This is the floor of a drone's exchangeable battery: it carries twelve pouch cells of 180 x 105 mm and 365 g in two stacks centred at y = ±55, and must not feed a fire; 150 are needed a year. Each cell is 9.9 mm thick; at half that height two tabs, up to 25 mm wide, stand out 3 mm on its +x side, centred 25 mm either side of its middle, and a copper strap 1.5 mm thick joins the two lowest cells there. From the centre of its underside, the floor stands on rubber feet at (±94, ±152), takes a connector of 42 x 12 mm at y = 134 with screws at x = ±33, a circuit board on four M3 spacers at x = ±65, y = -122 and -154, and 8 mm guide pins at x = -48, y = ±134. A hood of 214 x 340 mm, its 1.2 mm walls leaning in 1:10, is bonded on and lifts the pack, and at each end a lock on a 13 mm post at y = ±190 swings a toe in 3 mm above the underside, presses with 60 N and drops a sprung ball at y = ±177.

Pockets, holes and a rim all open upward or go straight through, so the tray is cut from flame-retardant ABS plate. No mould is needed for 150 a year.

The floor is 3 mm thick, which sets the height for the lock toes. A rim up to 10 mm leaves pockets 0.5 mm larger than the cells on each side, with a 4 mm web between the stacks. At the floor the rim's outside is 2 mm in from the hood's face, for 1.2 mm of wall and 0.8 mm of adhesive. The hood leans in, so at the rim's top, 7 mm higher, 0.1 mm of adhesive is left.

Tongues 20 mm wide reach to y = ±182, 1.5 mm short of the posts. Their top edges are chamfered to lead the toe and ball on, and a 2 mm dimple catches the ball.

One guide hole is round, 8.3 mm. The other is a slot 10.3 mm long, so the tray can grow with heat. A gutter beside the stacks clears the lowest cells' tabs.

The part in CadQuery (millimetres):

```python
"""Battery tray."""

import math

import cadquery as cq

M3_CLEAR = 3.4
BATTERY_W = 214
BATTERY_L = 340
BATTERY_CORNER = 16
HOOD_T = 1.2
TRAY_FLOOR, TRAY_H, TRAY_WALL = 3, 10, 3
TONGUE_W, TONGUE_L = 20, 12
TRAY_LIP, LIP_ANGLE, GUTTER_W, GUTTER_DEPTH = 1.2, 30, 14, 3.5
CELL = (180, 105, 9.9)
CELL_Y = 55
TAB = (3, 25, 0.6)
TAB_Y = 25
BMS_PITCH = (130, 32)
BMS_Y = -138
PORT_Y = 134
PORT_BODY = (42, 12)
PORT_PITCH = 66
GUIDE_PIN_D = 8
GUIDE_PIN_X = -48
GUIDE_HOLE, GUIDE_SLOT = GUIDE_PIN_D + 0.3, GUIDE_PIN_D + 2.3
LOCK_Y = 190
DETENT_R = 13
DIMPLE_D = 2
SLIDE_PLAY = 0.3


def corners(x, y):
    return [(x, y), (-x, y), (-x, -y), (x, -y)]


def pair(pitch):
    return (-pitch / 2, pitch / 2)


GUIDE_PINS = [(GUIDE_PIN_X, PORT_Y), (GUIDE_PIN_X, -PORT_Y)]
PORT_HOLES = [(x, PORT_Y) for x in pair(PORT_PITCH)]
BMS_POSTS = [(x, BMS_Y + y) for x, y in corners(BMS_PITCH[0] / 2, BMS_PITCH[1] / 2)]


def rounded(z, width, length, radius, height, centres=((0, 0),)):
    return (
        cq.Workplane("XY", origin=(0, 0, z))
        .pushPoints(list(centres))
        .rect(width, length)
        .extrude(height)
        .edges("|Z")
        .fillet(radius)
    )


def port_window(play):
    return rounded(
        0, PORT_BODY[0] + 2 * play, PORT_BODY[1] + 2 * play, 3 + play, TRAY_FLOOR, [(0, PORT_Y)]
    )


def tray_outline():
    x, y = BATTERY_W / 2 + TRAY_LIP, BATTERY_L / 2 + TRAY_LIP
    tongue_x, tongue_y = TONGUE_W / 2, BATTERY_L / 2 + TONGUE_L
    points = [
        (x, -y),
        (x, y),
        (tongue_x, y),
        (tongue_x, tongue_y),
        (-tongue_x, tongue_y),
        (-tongue_x, y),
        (-x, y),
        (-x, -y),
        (-tongue_x, -y),
        (-tongue_x, -tongue_y),
        (tongue_x, -tongue_y),
        (tongue_x, -y),
        (x, -y),
    ]
    return (
        cq.Sketch()
        .polygon(points)
        .vertices("not (>X or <X or >Y or <Y)")
        .fillet(3.5)
        .reset()
        .vertices(">Y or <Y")
        .fillet(3)
        .reset()
        .vertices(">X or <X")
        .fillet(BATTERY_CORNER + TRAY_LIP)
        .reset()
    )


def tray_gutter():
    """Room for the lowest cells' tabs and the strap between them"""
    return rounded(
        TRAY_H - GUTTER_DEPTH,
        GUTTER_W,
        2 * (CELL_Y + TAB_Y) + TAB[1] + 10,
        5.5,
        GUTTER_DEPTH,
        [(CELL[0] / 2 + TAB[0], 0)],
    )


def tray_spigot():
    """The rim that the hood is bonded over"""
    inset = HOOD_T + 0.8
    return rounded(
        TRAY_FLOOR,
        BATTERY_W - 2 * inset,
        BATTERY_L - 2 * inset,
        BATTERY_CORNER - inset,
        TRAY_H - TRAY_FLOOR,
    )


def tray_pockets():
    """One for each stack of cells and one at each end"""
    start, end = CELL_Y + CELL[1] / 2 + TRAY_WALL + 0.5, BATTERY_L / 2 - TRAY_WALL - 2
    cells = rounded(
        TRAY_FLOOR, CELL[0] + 1, CELL[1] + 1, 6, TRAY_H, [(0, y) for y in pair(2 * CELL_Y)]
    )
    ends = rounded(
        TRAY_FLOOR,
        BATTERY_W - 2 * TRAY_WALL - 4,
        end - start,
        11,
        TRAY_H,
        [(0, y) for y in pair(start + end)],
    )
    return cells.union(ends)


tray = (
    cq.Workplane("XY")
    .placeSketch(tray_outline())
    .extrude(TRAY_FLOOR)
    .faces(">Z")
    .edges()
    .chamfer(TRAY_LIP * math.tan(math.radians(LIP_ANGLE)), TRAY_LIP)  # leads a lock's toe and ball onto the tongue
    .union(tray_spigot())
    .cut(tray_pockets())
    .cut(tray_gutter())
)

for y in pair(2 * (LOCK_Y - DETENT_R)):
    dimple = cq.Solid.makeCone(
        0, DIMPLE_D / 2, DIMPLE_D / 2, cq.Vector(0, y, TRAY_FLOOR - DIMPLE_D / 2)
    )
    tray = tray.cut(cq.Workplane(obj=dimple))

# connector, guide holes and screws
guide_hole = cq.Workplane("XY").pushPoints([GUIDE_PINS[0]]).circle(GUIDE_HOLE / 2).extrude(TRAY_FLOOR)
guide_slot = (
    cq.Workplane("XY")
    .pushPoints([GUIDE_PINS[1]])
    .slot2D(GUIDE_SLOT, GUIDE_HOLE, 90)  # lets the tray grow with heat, and vents the pack
    .extrude(TRAY_FLOOR)
)
screws = (
    cq.Workplane("XY").pushPoints(PORT_HOLES + BMS_POSTS).circle(M3_CLEAR / 2).extrude(TRAY_FLOOR)
)
tray = tray.cut(port_window(SLIDE_PLAY)).cut(guide_hole).cut(guide_slot).cut(screws)

result = tray
```
